We need 600 bars a year to tie two posts, 1,172 mm apart, at the top of a screwed portal in a server room. Each end lies on a shelf and is held by four M6 screws from below, 32.5 and 58.5 mm from the post and 45 mm apart across. Two 5 kg sheet panels, one on each side, hang by folded edges 80.5 mm above the shelves; each is held by four M6 screws at mid-height, 167 and 501 mm either side of the middle. The panels lie flat and lap the posts, which are 80 mm deep, by only 5 mm at each end, over their round corners. A sideways push on the portal puts up to 640 N along the bar at each end.

The loads are small: two panels and an endways force, which over about 550 mm² of steel is little more than 1 MPa. The neighbours decide the section. An 80 mm square tube is flush with the posts, so the panels lie flat, and it fills the height between shelves and folded edges once the 0.5 mm heads of its nuts are counted.

I use S235 tube with a 1.8 mm wall, sawn to 1,171.5 mm so that it still enters between coated posts. Nothing rises into its ends, so they stay plain.

All 16 screws come from outside into a closed tube. Milled hexagonal holes take blind rivet nuts, which cannot turn under the driver: four in the front, four in the back and eight underneath. They are set in bare steel, then the bar is powder coated.

The model, in FreeCAD:

```python
"""Top crossbar."""

import math

import FreeCAD as App
import Part
from FreeCAD import Vector

WIDTH = 1332
TUBE, TUBE_R = 80, 5
WALL = 1.8
SPAN = WIDTH - 2 * TUBE
BAR_L = SPAN - 0.5  # the crossbars butt on the posts once both are coated
GAUGE = (-22.5, 22.5)  # two rows of fixings on a tube's face
HEX = {6: 9, 8: 11}
RELIEF_R, RELIEF_PAST = 1.5, 0.05  # corner reliefs let the sharp body in; its head hides them
NUT_HEAD = 0.5
SHELF_ROWS = (32, 58)
CAP_PITCH = 334
CAP_X = [(i - 1.5) * CAP_PITCH for i in range(4)]


def grid(xs, ys):
    return [(x, y) for x in xs for y in ys]


FRONT = App.Placement(Vector(0, -TUBE / 2, 0), App.Rotation(Vector(1, 0, 0), 90))
BACK = App.Placement(Vector(0, TUBE / 2, 0), App.Rotation(Vector(1, 0, 0), -90))
BOTTOM = App.Placement(Vector(0, 0, -TUBE / 2), App.Rotation(Vector(1, 0, 0), 180))
BAR_SCREWS = grid([side * (SPAN / 2 - NUT_HEAD - row) for side in (-1, 1) for row in SHELF_ROWS], GAUGE)
TOP_NUTS = [(BOTTOM, 6, BAR_SCREWS), *[(wall, 6, grid(CAP_X, [0])) for wall in (FRONT, BACK)]]


def relief_centre(flats):
    return flats / math.sqrt(3) + RELIEF_PAST - RELIEF_R


def nut_hole(flats):
    centre = relief_centre(flats)
    corner = math.radians(30)
    # half the length of flat left between two reliefs
    half = centre / 2 - math.sqrt(RELIEF_R**2 - (flats / 2 - centre * math.cos(corner)) ** 2)
    start = Vector(flats / 2, -half, 0)
    end = Vector(flats / 2, half, 0)
    tip = Vector(math.cos(corner), math.sin(corner), 0) * (centre + RELIEF_R)
    turns = [App.Rotation(Vector(0, 0, 1), 60 * i) for i in range(6)]
    edges = []
    for i, turn in enumerate(turns):
        a, b, c = turn.multVec(start), turn.multVec(end), turn.multVec(tip)
        d = turns[(i + 1) % 6].multVec(start)
        edges.append(Part.LineSegment(a, b).toShape())
        edges.append(Part.Arc(b, c, d).toShape())
    return Part.Face(Part.Wire(edges))


def rounded_bar(side, radius):
    box = Part.makeBox(BAR_L, side, side, Vector(-BAR_L / 2, -side / 2, -side / 2))
    along_x = [e for e in box.Edges if abs(e.tangentAt(e.FirstParameter).x) > 0.9]
    return box.makeFillet(radius, along_x)


bore = rounded_bar(TUBE - 2 * WALL, TUBE_R - WALL)
bar = rounded_bar(TUBE, TUBE_R).cut(bore)

for wall, thread, places in TOP_NUTS:
    profile = nut_hole(HEX[thread])
    holes = []
    for x, y in places:
        hole = profile.extrude(Vector(0, 0, -WALL))
        hole.Placement = wall.multiply(App.Placement(Vector(x, y, 0), App.Rotation()))
        holes.append(hole)
    bar = bar.cut(holes)

result = bar
Part.show(result)
```
